A flexible coupling joins a motor to the spindle of a vibrating sieve. Two identical hubs face each other across a rubber ring, and each carries two driving pins. Distances run back from the face that carries the pins.

- Both shafts are 19 mm with a 6 x 6 x 28 mm parallel key.
- On the motor side the shaft's end lies 12 mm back and the raised spigot of the motor's flange 48.5 mm back.
- On the spindle side the shaft fills the hub. A 6205 bearing's inner ring lies 44 mm back, and the hub must hold it axially without touching its seal or outer ring.
- Pins are 14 mm across, at 41 mm radius and opposite each other, each held by an M8 bolt from behind.
- With both keys in line, the two hubs' pins must cross at 90°.
- Starting torque is 9 N m. Everything that turns stays within 120 mm diameter.
- 300 a year.

One turned shape in C45 serves both shafts. The flange is 104 mm across and 8 mm thick, which leaves 11 mm from the pin holes' centres to the edge. At 9 N m each pin carries only 9 / (2 × 0.041) = 110 N.

The 9 mm pin holes sit at 45° to the keyway. When a second hub is turned over to face the first, its pins fall at 90° to the others, so no left and right versions are needed.

Behind the flange the body is 44 mm in diameter. Its last 10 mm narrow to 32 mm, so that this nose presses on the bearing's inner ring alone. The total length of 44 mm reaches the bearing and still stops 4.5 mm short of the motor's spigot.

The keyway is broached through the bore. An M6 set screw, 24 mm back, bears on the key. The hub is blackened.

CAD program (CadQuery, mm):

```python
"""Coupling hub. The origin is the middle of the face that carries the pins."""

import cadquery as cq

shaft_d = 19
m8_hole = 9
hub_d = 44
hub_l = 44
hub_flange_d = 104
hub_flange_t = 8
hub_screw_z = 24
hub_nose_d, hub_nose_l = 32, 10  # on the spindle side the nose bears on the bearing's inner ring
pin_r = 41
pin_angles = (45, 225)
hub_key = (6, 6, 28, 3.5, 2.8)


def keyway(key, bore):
    return cq.Workplane("XY").box(bore / 2 + key[4], key[0], 200, centered=(False, True, True))


result = (
    cq.Workplane("XY")
    .circle(hub_flange_d / 2)
    .polarArray(pin_r, pin_angles[0], 360, len(pin_angles))
    .circle(m8_hole / 2)
    .extrude(hub_flange_t)
    .union(cq.Workplane("XY").circle(hub_d / 2).extrude(hub_l - hub_nose_l))
    .union(cq.Workplane("XY").circle(hub_nose_d / 2).extrude(hub_l))
    .faces(">Z")
    .workplane()
    .hole(shaft_d)  # IEC 80 shaft, 19 H7
    .cut(keyway(hub_key, shaft_d))
    .copyWorkplane(cq.Workplane("YZ", origin=(hub_d / 2, 0, 0)))
    .pushPoints([(0, hub_screw_z)])
    .hole(6, hub_d / 2)
)
```
